The driven wheel of an indoor carrier needs a hub that joins its tyre to the axle. Taking the axle flange's face as datum, the flange is 60 mm across and 10 mm thick, with a spigot of 31.97 mm standing 4 mm out and six M6 threads on a 48 mm circle; the polyurethane tyre, cured onto the hub, is 150 mm outside and 14 mm thick, and runs from 10 mm inboard to 30 mm outboard. The body's wall stands 47 mm outboard, and the wheel must come off behind it, with its screws undone from outside. Each wheel takes up to 1,130 N and 27 N m. Yearly need: 300.

Only 17 mm separates the tyre from the wall, and that settles the shape. The inner side is dished 10 mm deep and 110 mm wide, so the axle's flange lies inside the wheel. To come free, the wheel moves out by the dish and the spigot, 10 + 4 = 14 mm.

The hub is turned from 6061-T6 bar to 122 mm across, with this outside, the dish and the 32 mm pilot bore cut in one chucking, so the tyre can run true to the axle. The holes are then milled.

The web is 30 mm thick. Counterbores 22 mm deep leave 8 mm under the heads, so M6 x 16 screws reach 8 mm into the flange. Peak torque puts 27/0.024 = 1,125 N on the six of them, under 190 N each. Six 18 mm holes between the screws and the rim save 0.12 kg.

The part in CadQuery (millimetres):

```python
"""Wheel centre. Dished wheel centre. Its origin is on its outer face."""

import math
import cadquery as cq

CLEAR = {3: 3.4, 4: 4.5, 5: 5.5, 6: 6.6, 8: 9}  # clearance holes for metric screws
LEAD_IN = 0.5
WHEEL_W = 40
CENTRE_D, CENTRE_BORE, WEB_T = 122, 110, 30  # aluminium centre, inside of its rim, its web
WEB_HOLE, WEB_HOLE_R = 18, 43
WHEEL_PCD, WHEEL_COUNTERBORE = 48, (11, 22)
PILOT_D = 32
PILOT_SOCKET = 5
sin, cos = (lambda a, f=f: f(math.radians(a)) for f in (math.sin, math.cos))


def bolt_circle(diameter, count, start=0):
    return [(diameter / 2 * cos(start + 360 * k / count), diameter / 2 * sin(start + 360 * k / count)) for k in range(count)]


WHEEL_HOLES = bolt_circle(WHEEL_PCD, 6)  # about the axle
WEB_HOLES = bolt_circle(2 * WEB_HOLE_R, 6, 30)

centre = (
    cq.Workplane("XY")
    .circle(CENTRE_D / 2)
    .extrude(-WHEEL_W)
    .faces("<Z")
    .workplane(origin=(0, 0, -WHEEL_W))
    .cboreHole(PILOT_D, CENTRE_BORE, WHEEL_W - WEB_T, WHEEL_W - WEB_T + PILOT_SOCKET)
)
centre = (
    centre.edges("%CIRCLE")
    .filter(lambda e: abs(e.radius() - PILOT_D / 2) < 0.01 and e.Center().z < -WEB_T + 0.1)
    .chamfer(LEAD_IN)
)
centre = (
    centre.faces(">Z")
    .workplane(origin=(0, 0, 0))
    .pushPoints(WHEEL_HOLES)
    .cboreHole(CLEAR[6], *WHEEL_COUNTERBORE)
    .faces(">Z")
    .workplane(origin=(0, 0, 0))
    .pushPoints(WEB_HOLES)
    .hole(WEB_HOLE)
)

result = centre
```
